On a tracked robot, two levers carry the front track wheels and swing about a fixed axle; an electric cylinder midway between them raises and lowers the pair through this part. Measured along the levers from the swing axle, a 16 mm cross bar lies at 78 mm and a 16 mm wheel axle at 172 mm. That axle must stay free to slide from 160 to 178 mm, which tensions the tracks. The cylinder ends in an eye 12 mm wide and 22 mm across, with a bevelled end whose corners reach 12.1 mm from the pin's axis, on a 12 mm pin at 155 mm along and 26 mm above the line of the bars. The pin's head and clip are 32.4 mm apart. The cylinder pushes or pulls with up to 3 kN, at 21° to 28° to the levers, in mud and water. We build 30 robots a year.

Pushing on the cross bar alone would let the part roll round it, so it also reaches over the wheel axle. At 3 kN and 28°, and with the axle slid back to 160 mm, the axle takes (2,650 × 26 + 1,410 × 77) / 82, about 2.2 kN.

I mill it from one block of 6061-T6 in three set-ups. The cross bar has a close bore of 16.03 mm, and two M5 set screws from below keep the yoke from wandering sideways. The wheel axle has a slot 16.2 mm wide, so it can still slide. The walls above that slot and at its front end are the thinnest, at 3.9 mm.

The body is 32.2 mm wide to suit the pin. A 12.2 mm gap for the eye leaves two ears of 10 mm, and the pin presses on them with 3,000 / (2 × 10 × 12) = 12.5 MPa. The gap's floor lies 14 mm below the pin's axis, which clears the corners of the eye by 1.9 mm. Radii of 7 mm lead the ears into the body.

The part in build123d (millimetres):

```python
"""Nose yoke. It sits on the cross bar and the nose axle, and takes the cylinder's eye."""

import math
from build123d import *

LEAD_IN = 0.5


def polar(r, degrees, x=0, y=0):
    return x + r * math.cos(math.radians(degrees)), y + r * math.sin(math.radians(degrees))


belt_t = 6
cleat_h = 6
road_d = 84
front_d = 132
tread_z = belt_t + cleat_h
front_at = (-168, tread_z + front_d / 2)
nose_at = (-338, tread_z + road_d / 2)
lever_l = math.dist(front_at, nose_at)
cross_bar_at = 78
bar_d = 16
take_up = 12
nose_eye = (155, 26)
eye_w, eye_r, pin_d, clevis_w = 12, 11, 12, 32.2


def top(z):
    """A face at height z that looks up."""
    return Plane.XY.offset(z)


def runs(circles):
    """For each circle (x, y, r) of a counter-clockwise wrap: the angles at which the band arrives and leaves."""
    leave = []
    for (x0, y0, r0), (x1, y1, r1) in zip(circles, circles[1:] + circles[:1]):
        leave.append(math.degrees(math.atan2(y1 - y0, x1 - x0) - math.acos((r0 - r1) / math.hypot(x1 - x0, y1 - y0))))
    return [(a, a + (b - a) % 360) for a, b in zip(leave[-1:] + leave, leave)]


def wrap(*circles, grow=0):
    """The face inside a band that is laid counter-clockwise round circles (x, y, r); r = 0 is a corner."""
    circles = [(x, y, r + grow) for x, y, r in circles]
    angles, edges = runs(circles), []
    for k, ((x, y, r), (a, b)) in enumerate(zip(circles, angles)):
        if r:
            edges.append(Edge.make_three_point_arc(*(polar(r, t, x, y) for t in (a, (a + b) / 2, b))))
        x1, y1, r1 = circles[(k + 1) % len(circles)]
        edges.append(Edge.make_line(polar(r, b, x, y), polar(r1, b, x1, y1)))
    return Face(Wire(edges))


def outline(points, r=0):
    """A polygon with rounded corners; a point may carry its own radius as a third number."""
    corners = []
    for before, p, after in zip(points[-1:] + points, points, points[1:] + points[:1]):
        at, radius = Vector(*p[:2]), p[2] if len(p) > 2 else r
        u, v = (Vector(*before[:2]) - at).normalized(), (Vector(*after[:2]) - at).normalized()
        half = math.radians(u.get_angle(v)) / 2
        reach = radius / math.tan(half)
        corners.append((at + u * reach, at + (u + v).normalized() * (radius / math.sin(half) - radius), at + v * reach) if radius else (at,))
    edges = []
    for corner, following in zip(corners, corners[1:] + corners[:1]):
        edges += [Edge.make_three_point_arc(*corner)] if len(corner) > 1 else []
        edges += [Edge.make_line(corner[-1], following[0])] if (corner[-1] - following[0]).length > 1e-6 else []
    return Face(Wire(edges))


def rect(x, y, r=0):
    return outline([(x[0], y[0]), (x[1], y[0]), (x[1], y[1]), (x[0], y[1])], r)


def slot(a, b, w):
    return wrap((*a, w / 2), (*b, w / 2))


def pad(sketch, z0, z1, plane=Plane.XY, mode=Mode.ADD):
    """Extrudes a sketch, or several, from z0 to z1 above the plane."""
    faces = [plane.offset(z0) * face for face in (sketch if isinstance(sketch, list) else [sketch])]
    extrude(faces, amount=z1 - z0, dir=plane.z_dir, mode=mode)


def pocket(sketch, z0, z1, plane=Plane.XY):
    pad(sketch, z0, z1, plane, Mode.SUBTRACT)


def lathe_points(profile):
    """A turned outline of (diameter, z) or (diameter, z, chamfer) as plain (radius, z) corners."""
    points, out = [Vector(p[0] / 2, p[1]) for p in profile], []
    for k, (p, at) in enumerate(zip(profile, points)):
        neighbours = (points[k - 1], points[(k + 1) % len(points)])
        out += [at + (n - at).normalized() * p[2] for n in neighbours] if len(p) > 2 else [at]
    return [(round(p.X, 4), round(p.Y, 4)) for p in out]


def turn(profile, plane=Plane.XY, points=((0, 0),), mode=Mode.ADD):
    """Revolves a turned outline about the plane's normal, at each point."""
    section = Face(Wire.make_polygon([(r, 0, z) for r, z in lathe_points(profile)]))
    solid = Solid.revolve(section, 360, Axis.Z)
    add([plane.location * Pos(*p) * solid for p in points], mode=mode)


def sleeve(bore, d, z0, z1):
    return [(bore, z0), (d, z0), (d, z1), (bore, z1)]


def drill(plane, points, d, depth):
    turn(sleeve(0, d, -depth, 0), plane, points, Mode.SUBTRACT)


def seat(plane, points, d, depth):
    """A bored or reamed hole with its lead-in."""
    turn([(0, -depth), (d, -depth), (d, -LEAD_IN), (d + 2 * LEAD_IN, 0), (0, 0)], plane, points, Mode.SUBTRACT)


w = clevis_w / 2
with BuildPart() as p:
    x, y, end = *nose_eye, lever_l + take_up / 2 + 12
    pad(outline([(cross_bar_at - 12, -14), (end, -14), (end, 12), (x + eye_r, 12, 7), (x + eye_r, y + eye_r, eye_r), (x - eye_r, y + eye_r, eye_r), (x - eye_r, 12, 7), (cross_bar_at - 12, 12)], 12), -w, w)
    seat(top(w), [(cross_bar_at, 0)], bar_d + 0.03, clevis_w)
    seat(top(w), [nose_eye], pin_d, clevis_w)
    pocket(slot((lever_l - take_up, 0), (lever_l + take_up / 2, 0), bar_d + 0.2), -w, w)
    pocket(rect((cross_bar_at - 20, lever_l + 30), (12, 50)), -eye_w / 2 - 0.1, eye_w / 2 + 0.1)
    drill(Plane.XZ.offset(14), [(cross_bar_at, s) for s in (-9, 9)], 5, 14)

result = p.part
```
